Above an instrument's electronics bay a 1 mm steel roof, which can be reached from below, needs a visible cover that brings it level with the lid and the keypad housing next to it, 48 mm higher. With the right edge of the hinged lid beside it as x = 0 and the top edge of the keypad housing's back as y = 0 (it leans back to y = 2 at the roof), the cover has 150 mm of width, should end near x = 148 in line with the keypad, and meets another fixed cover, 25 mm taller, at y = 338. It stands in a dry laboratory, is wiped with cleaning agents, carries nothing but papers, must not feed a fire, and is needed 1,000 times a year. The roof has four 3.4 mm screw holes, at x = 40 and 115 and y = 42 and 302.

No screw should show on a surface this plain, and the roof can be reached from below. So the fixings go inside: four bosses hang from the top, and tapping screws enter them from underneath. Bosses that reached down to the steel roof, solid above 17 mm holes and 7 mm thick where they join the 2.5 mm top, would leave four sink marks on the surface that should be plain. Holes through the full 45.5 mm of such bosses would need core pins so long and thin that the melt would bend them. So the bosses are only 17 mm long, and their holes reach the top. There they are 6 mm thick, which leaves 2 mm of wall round each hole.

Four loose metal tubes, 28.5 mm long, 6 mm thick and with a 3.2 mm bore, stand between bosses and roof. The 2.9 mm screws that pass through them are 38 mm long, of which 8.5 mm enter the boss. The cover lies upside down while it is screwed on, so that the tubes stand on its bosses. The top is grained, to hide the little that still sinks.

I mould the cover in flame-retardant PC-ABS. At 1,000 a year a simple tool pays, and this one just opens and shuts, since nothing on the part is undercut. It is an open box of 146 x 333 x 48 mm with 2.5 mm walls. The sides lean by 1 degree to leave the mould, which costs 0.8 mm per side at the top, little enough for the line with the keypad.

The gaps are 2 mm to the lid, which must move freely, 1 to 4 to the keypad's leaning back and 2 to the rear cover. The upright corners are rounded to 4 mm and the top edge to 1.5.

The part in CadQuery (millimetres):

```python
"""Electronics cover, in the instrument's coordinates: the brief's x = 0 is x = 430 here, its y = 0 is y = 8, and the roof's top is z = 422."""

import math
import cadquery as cq

WALL, DRAFT = 2.5, 1  # mouldings
PILOT = {2.9: 2.3, 3.5: 2.7}
TRIM_TOP = 422
TOP = 470
REAR_COVER_Y = (346, 524)
KEYPAD_X = (432, 578)
BAY_COVER_SCREWS = (470, 545), (50, 310)
COVER_BOSS_D, TUBE_L = 6, 28.5  # loose metal tubes stand between roof and bosses, and screws of 2.9 x 38 pass through them


def tapered(us, vs, level, height, r, edge):
    """An extrusion with draft, which narrows upward; the edge of its narrow end is rounded."""
    outline = cq.Sketch().rect(us[1] - us[0], vs[1] - vs[0]).vertices().fillet(r)
    return (
        cq.Workplane("XY", origin=((us[0] + us[1]) / 2, (vs[0] + vs[1]) / 2, level))
        .placeSketch(outline)
        .extrude(height, taper=DRAFT)
        .faces(">Z")
        .edges()
        .fillet(edge)
    )


# A moulded shell that is open at the first level and shut at the second
cover_y = (11.2, REAR_COVER_Y[0] - 2)
cover = tapered(KEYPAD_X, cover_y, TRIM_TOP, TOP - TRIM_TOP, r=4, edge=1.5)

# The room in the shell; its corners are rounded with half the wall at least
depth = TOP - TRIM_TOP - WALL
inside = WALL / 2
corner = inside + depth * math.tan(math.radians(DRAFT)) + 0.2
room = tapered(
    (KEYPAD_X[0] + WALL, KEYPAD_X[1] - WALL),
    (cover_y[0] + WALL, cover_y[1] - WALL),
    TRIM_TOP,
    depth,
    r=corner,
    edge=inside,
)
cover = cover.cut(room)

# Screw bosses that stand from the roof down to the tubes
screw_x, screw_y = BAY_COVER_SCREWS
centre = (sum(screw_x) / 2, sum(screw_y) / 2)
spacing = (screw_x[1] - screw_x[0], screw_y[1] - screw_y[0])
boss_end = TRIM_TOP + TUBE_L
boss_l = TOP - WALL - boss_end

bosses = (
    cq.Workplane("XY", origin=(*centre, TOP - WALL))
    .workplane(invert=True)
    .rarray(*spacing, 2, 2)
    .circle(COVER_BOSS_D / 2)
    .extrude(boss_l, taper=0.6)
)
holes = (
    cq.Workplane("XY", origin=(*centre, boss_end))
    .rarray(*spacing, 2, 2)
    .circle((PILOT[2.9] + 0.1) / 2)
    .extrude(boss_l, taper=0.55)
)
cover = cover.union(bosses).cut(holes)  # short enough for their holes to reach the top, which is grained

result = cover
```
